This round chest ornament on a toy robot also houses the microphone that hears the child.

Positions are in mm from the floor under the axle: x forward, y left, z up.

- Chest: the skin is at about x 17 at y 9.2, z 52.2, curving both ways. A round recess 13 across and 0.4 deep surrounds the spot.
- Hole through the chest on that centre, along x: 9.26 across at x 25, narrowing 0.6 degrees a side toward the back; its sleeve ends at x 12.4.
- Microphone in a rubber sleeve, 7 across and 2.8 long, with its back at x 9.2. It is put in from behind and must stay there.
- Sound must reach it from the front.
- It must not come off as a small part, nor offer an edge to grip.
- Indoor use; 100,000 a year.

One ABS moulding does both jobs: a thin cap outside and a hollow stem behind. The cap is 10.5 mm across, sits in the 0.4 mm recess and stands only 0.5 mm proud, so fingers find little to pull. The stem tapers at the hole's own 0.6 degrees and fills it over about 4 mm, which gives glue some 120 mm² to hold.

The stem's back end is bored 6.92 mm, 0.08 under the rubber sleeve, so the microphone stays in by its own squeeze. Ahead of it a 5 mm chamber leaves a shoulder that stops the sleeve, and ends under a 1.6 mm front wall. A slot of 2.8 × 1.3 mm lets the sound in. The wall round the sleeve is about 1 mm at the stem's end.

The model, in FreeCAD:

```python
"""Badge."""

import FreeCAD as App
import Part
from FreeCAD import Vector
from math import copysign, cos, pi, radians, sin, tan

WALL = 1.6
RELIEF = 0.4
DRAFT = 1
BORE_DRAFT = 0.6
GRIP = 0.08
SPLIT = -7  # x of the body's seam, the shoulders and the ears
BODY_ROWS = [(3.6, -4, -10, 3.5, 2), (4.1, 1.5, -17.5, 12, 2.1), (5.3, 7.3, -26.5, 21, 2.25), (7.8, 13.2, -35.5, 27.3, 2.35), (12.4, 18.6, -42, 30.2, 2.4), (20, 22.3, -45.3, 31.2, 2.4), (28, 23.2, -45.3, 31.4, 2.45),
             (36, 22.6, -43, 31.1, 2.5), (44, 20.7, -39.2, 30.1, 2.6), (50, 18.5, -35.8, 28.2, 2.65), (55, 16.3, -33.2, 25.9, 2.7), (60, 14.7, -31.6, 24.8, 2.8), (67, 14.3, -31.4, 24.9, 2.8)]  # z, front, back, half width, fullness
BADGE = (9.2, 52.2)
BADGE_D = 10.5
BADGE_STEM = 9.2
BADGE_SLOT = (2.8, 1.3)
MIC_X = 9.2
MIC_HEIGHT = 2.2
SLEEVE_D = 7
DOOR_PROUD = 0.5


def loop(points, knots):
    """A smooth closed curve that starts on the robot's middle plane."""
    tangent = (points[1] - points[-1]) * (0.5 / knots[1])
    curve = Part.BSplineCurve()
    curve.interpolate(Points=points + points[:1], Parameters=knots, InitialTangent=tangent, FinalTangent=tangent)
    return Part.Wire([curve.toShape()])


def skin(rings, wall, axis, knots):
    """A smooth solid through rings of points, each point moved inward by wall."""
    last, count, wires = len(rings) - 1, len(rings[0]), []
    for i, ring in enumerate(rings):
        moved = []
        for j, p in enumerate(ring):
            along = Vector()
            for k in (i - 1, i):
                if 0 <= k < last:
                    along += (rings[k + 1][j] - rings[k][j]).normalize()
            around = (ring[(j + 1) % count] - p).normalize() + (p - ring[j - 1]).normalize()
            moved.append(p - around.cross(along).normalize() * wall)
        if i in (0, last):
            level = sum(p.dot(axis) for p in moved) / count
            moved = [p + axis * (level - p.dot(axis)) for p in moved]
        wires.append(loop(moved, knots))
    return Part.makeLoft(wires, True, False, False, 8)


def pear(wall=0):
    """The body, from its underside up past the neck."""
    rings, turns = [], [k * pi / 8 + pi / 2 for k in range(16)]
    for z, front, back, half, fullness in BODY_ROWS:
        full = [(copysign(abs(cos(a)) ** (2 / fullness), cos(a)), copysign(abs(sin(a)) ** (2 / fullness), sin(a))) for a in turns]
        rings.append([Vector(SPLIT + u * (front - SPLIT if u > 0 else SPLIT - back), v * half, z) for u, v in full[4:] + full[:4]])
    return skin(rings, wall, Vector(0, 0, 1), [float(k) for k in range(17)])


def cone(d, start, end, draft=BORE_DRAFT):
    """A round post or core pin, d across at start, that narrows toward end."""
    way = Vector(*end) - Vector(*start)
    if draft:
        return Part.makeCone(d / 2, d / 2 - way.Length * tan(radians(draft)), way.Length, Vector(*start), way)
    return Part.makeCylinder(d / 2, way.Length, Vector(*start), way)


def oblong(y, z, width, height, radius, x0, x1):
    """A bar along x with rounded corners, centred on (y, z)."""
    bar = Part.makeBox(x1 - x0, width, height, Vector(x0, y - width / 2, z - height / 2))
    return bar.makeFillet(radius, [e for e in bar.Edges if e.BoundBox.XLength > (x1 - x0) / 2])


sound_room = cone(5, (MIC_X, *BADGE), (25, *BADGE), DRAFT)
sound_room = sound_room.common(pear(WALL - DOOR_PROUD))

badge = cone(BADGE_D, (10, *BADGE), (25, *BADGE), 0)
badge = badge.cut(pear(RELIEF))
badge = badge.fuse(cone(BADGE_STEM, (25, *BADGE), (MIC_X, *BADGE))).removeSplitter()
badge = badge.common(pear(-DOOR_PROUD))
badge = badge.cut(sound_room)
badge = badge.cut(cone(SLEEVE_D - GRIP, (MIC_X, *BADGE), (MIC_X + MIC_HEIGHT + 0.6, *BADGE), 0))
badge = badge.cut(oblong(*BADGE, *BADGE_SLOT, 0.4, 12, 25))

result = badge.removeSplitter()
Part.show(result)
```
